When a spray tank is lifted off its drone, the outlet must shut by itself. This is the moving part of that valve. z = 0 is the valve's flat seat, z up into the tank.

- Below the seat is a guide bore of 14 mm, 11 mm long, then 16 mm down to z = -30. Above the seat is a 24 mm chamber, lined down to the seat by a screwed-in strainer of 21 mm bore.
- An FKM washer, 18 mm outside, 13.5 mm bore and 1.5 mm thick, seals on the seat and travels with the part.
- A spring of 14 mm outside diameter, in 0.9 mm wire, presses from above with up to 8 N.
- In the aircraft a fixed 4 mm pin stands with its tip at z = -18, and must hold the valve 6 mm open.
- 8 L/min must pass with less than 0.05 bar lost.
- Pesticides, some grit. 200 pieces a year.

The part must guide itself in a bore and let the liquid through the same bore. A stem with four flutes does both. I turn it from acetal, which slides in the wet without grease, and plunge the flutes with an 8 mm cutter.

The stem is 13.8 mm across, 0.1 mm a side smaller than its guide, and grips the washer's 13.5 mm bore. The head, 18 x 3 mm, backs the washer and carries the spring. On a flat head nothing would centre that spring: in the strainer's 21 mm bore it could sit 3.5 mm off the axis, which takes nearly all its load off the far side of the seat, and the shut valve might weep. So the head has a spigot on top, 11.8 mm across and 2 mm high, which fits the spring's 12.2 mm bore and holds its foot within 0.2 mm of the stem's axis. A 0.5 mm chamfer leads the spring on.

With the washer on its seat, a 25.5 mm stem ends at z = -24. The pin at -18 therefore lifts it 6 mm. The core left between the flutes is 6 mm thick, enough for the 4 mm pin to push on.

The flutes open about 85 mm², so 8 L/min flows at 1.6 m/s, a velocity pressure near 0.012 bar. Round the head, the strainer's bore leaves 92 mm²: 1.45 m/s, near 0.011 bar. With one and a half velocity pressures lost at each, for entry and exit, that makes about 0.035 bar, under the 0.05 allowed. The flutes run from the foot to just under the washer, so their area doesn't change with the lift.

CAD program (OpenSCAD, mm):

```openscad
// Poppet. The liquid runs down the four flutes of its stem while the head is off the seat.
//
// z = 0 is the underside of the head, which is 1.5 above the valve's seat when shut.

$fn = 96;
eps = 0.01;

SIDES = [-1, 1];
POPPET_D = 13.8;
POPPET_HEAD = [18, 3];
POPPET_SPIGOT = [11.8, 2];  // centres the spring, whose bore is 12.2
POPPET_L = 25.5;
FLUTE_D = 8;
FLUTE_TOP = -2;
FLUTES = [for (a = SIDES, b = SIDES) [a * 5, b * 5]];  // 85 mm2 in all, however low the tank sits

// Revolves corners (diameter, z) about z.
module turned(profile) {
    rotate_extrude()
        polygon([for (p = profile) [p[0] / 2, p[1]]]);
}

module poppet_blank() {
    spigot = POPPET_SPIGOT[0];
    top = POPPET_HEAD[1] + POPPET_SPIGOT[1];
    turned([
        [0, -POPPET_L],
        [POPPET_D - 1, -POPPET_L],
        [POPPET_D, 0.5 - POPPET_L],
        [POPPET_D, 0],
        [POPPET_HEAD[0], 0],
        [POPPET_HEAD[0], POPPET_HEAD[1]],
        [spigot, POPPET_HEAD[1]],
        [spigot, top - 0.5],
        [spigot - 1, top],
        [0, top]
    ]);
}

difference() {
    poppet_blank();
    for (p = FLUTES)
        translate([p[0], p[1], -POPPET_L - eps])
            cylinder(d = FLUTE_D, h = POPPET_L + FLUTE_TOP + eps);
}
```
